- Purpose: bearing for the long lever of a spoke tension meter, and core for the spring coiled around it.
- Datum: back face of the lever, which is 3 mm thick with an 8 mm hole.
- Shaft: plated steel, 5.93 mm across. Its flange is 3.75 mm in front of the datum and a clamped washer is 18.5 mm behind. The lever must turn freely between them.
- Spring: lies from 1.5 to 18.1 mm behind. Its bore may close to 12.2 mm under load.
- A rivet head behind the lever comes within 6.6 mm of the axis.
- Load: 100 N sideways, 12 mm in front of the datum.
- The lever's tip, 160 mm out, should sway less than 1 mm.
- Life: 100,000 swings of 32.7°, greased.
- Quantity: 4,000 a year.

The load acts well in front of the lever and tries to tip it, so length matters most. I use nearly all the space between flange and washer: 21.95 mm, with 0.15 mm free at each end. With a 6 mm bore and 0.07 mm of play, the tip sways 0.07 / 21.95 x 160 = 0.5 mm.

Phosphor bronze runs well on plated steel and can be riveted. The 8.03 mm tail is pressed into the lever and spun over to a head 9.5 mm across and 0.6 mm high. A mandrel supports the bore meanwhile. The tail's wall is only 1 mm, so the bore still closes slightly there and uses up some of the play.

Behind the lever the outside is 12 mm across. That just clears the closed spring and leaves 0.6 mm to the rivet head. Bore, tail and shoulder are turned in one chucking, so the lever sits square to the shaft.

CAD program (OpenSCAD, mm):

```openscad
// Pivot bush. z = 0 is the shoulder on the back of the lever.

$fn = 96;

PLATE_T = 3;
PLATE_GAP = 2;
EDGE = 0.3;  // chamfer on turned pieces
PRESS = 0.03;
SHAFT_L = 23.5;
JOURNAL_HOLE = 6;
END_PLAY = 0.15;  // at each end of the bush
BUSH_HOLE = 8;
BUSH_HEAD_D = 9.5;
BUSH_HEAD_H = 0.6;
ARBOR_D = 12;
ARBOR_L = SHAFT_L - PLATE_GAP - PLATE_T - END_PLAY;

riveted = true;

eps = 0.01;

// Length of the tail that stands proud of the plate before riveting
function proud(d, head_d, head_h, bore) =
    head_h * (pow(head_d, 2) - pow(bore, 2)) / (pow(d, 2) - pow(bore, 2));

// A tail below z = 0: straight as turned, or with the same metal spun down to a head.
module tail(riveted, d, head_d, head_h, bore) {
    length = PLATE_T + (riveted ? eps : proud(d, head_d, head_h, bore));
    translate([0, 0, -length])
        cylinder(d = d, h = length + eps);
    if (riveted)
        translate([0, 0, -PLATE_T - head_h])
            cylinder(d = head_d, h = head_h);
}

module arbor() {
    r = ARBOR_D / 2;
    rotate_extrude()
        polygon([
            [0, 0],
            [r, 0],
            [r, ARBOR_L - EDGE],
            [r - EDGE, ARBOR_L],
            [0, ARBOR_L]
        ]);
}

module bush() {
    tail_d = BUSH_HOLE + PRESS;
    bore_r = JOURNAL_HOLE / 2;
    bottom = -PLATE_T - (riveted
        ? BUSH_HEAD_H
        : proud(tail_d, BUSH_HEAD_D, BUSH_HEAD_H, JOURNAL_HOLE));

    difference() {
        union() {
            arbor();
            tail(riveted, tail_d, BUSH_HEAD_D, BUSH_HEAD_H, JOURNAL_HOLE);
        }
        translate([0, 0, bottom - eps])
            cylinder(r = bore_r, h = ARBOR_L - bottom + 2 * eps);
        if (riveted)  // the riveting mandrel supports the bore and bevels its mouth
            translate([0, 0, bottom - eps])
                cylinder(r1 = bore_r + EDGE + eps, r2 = bore_r - eps, h = EDGE + 2 * eps);
    }
}

bush();
```
